Pivot pin for a toggle clamp. Every clamp has four, so 24,000 are needed a year.

- It joins two outer plates, each 2.5 mm thick and 5.8 mm apart, and carries moving parts 5.1 mm thick between them.
- The holes are 6.4 mm in the left plate and the moving parts, and 5.4 mm in the right plate.
- The parts must still turn freely after it is set, without adjustment: the plates must not be drawn together.
- The worst load is 4.0 kN across the pin, from the moving parts to both plates.
- It must stay in for the life of the clamp, under vibration and in wood dust.
- Both ends should be low, as hands pass close by.

Free turning after setting calls for a shoulder. The shank is 6.25 mm thick for 8.3 mm, through the left plate and the gap, and its end meets the inner face of the right plate. The setting force passes through the shoulder and cannot close the gap.

A 5.25 mm neck goes on through the right plate. It is the weakest section: 4,000 / (2 x 21.6) = 93 MPa in shear, which soft steel bears.

At 24,000 a year, cold heading suits it, with hardly any waste. C10C steel is annealed afterwards, so that the hollow tail, bored 3.8 mm, rolls over to 7.8 mm without splitting. The tail is made straight, standing 2.9 mm out of the right plate and bored 3.4 mm deep; the model shows it already rolled. The rolled end is only 1 mm high. The head is 9.5 mm across and 1.7 mm thick, with a bevelled rim for passing hands. Zinc plating is done before setting.

The model, in CadQuery:

```python
"""Rivet, as set; rivet_blank(2.9) gives it as made."""

import cadquery as cq

BREAK = 0.5  # the bore runs this far in below the right plate's outer face
SHEET = 2.5
GAP = 5.8  # between the outer plates
CHANNEL_W = GAP + 2 * SHEET
PIN_HOLE, TAIL_HOLE, PIN_PLAY = 6.4, 5.4, 0.15  # each rivet's shoulder keeps its pivot free
RIVET_HEAD_D, RIVET_HEAD_H, RIVET_BEVEL = 9.5, 1.7, 1.2
ROLL_D, ROLL_H, RIVET_BORE = 7.8, 1, 3.8  # the hollow tail stands out 0.55 d and rolls to 1.5 d


def rivet_blank(tail):
    """A shoulder rivet about the middle of the clamp; its hollow tail stands out by tail."""
    return (
        cq.Workplane("XY", origin=(0, 0, -CHANNEL_W / 2 - RIVET_HEAD_H))
        .circle(RIVET_HEAD_D / 2)
        .extrude(RIVET_HEAD_H)
        .faces("<Z")
        .edges()
        .chamfer(RIVET_BEVEL)
        .faces(">Z")
        .workplane()
        .circle((PIN_HOLE - PIN_PLAY) / 2)
        .extrude(SHEET + GAP)
        .faces(">Z")
        .workplane()
        .circle((TAIL_HOLE - PIN_PLAY) / 2)
        .extrude(SHEET + tail)
        .faces(">Z")
        .workplane()
        .hole(RIVET_BORE, tail + BREAK)
    )


roll = (
    cq.Workplane("XY", origin=(0, 0, CHANNEL_W / 2))
    .circle(ROLL_D / 2)
    .circle(RIVET_BORE / 2)
    .extrude(ROLL_H)
    .faces(">Z")
    .edges()
    .fillet(ROLL_H - 0.1)
)

result = rivet_blank(0).union(roll)
```
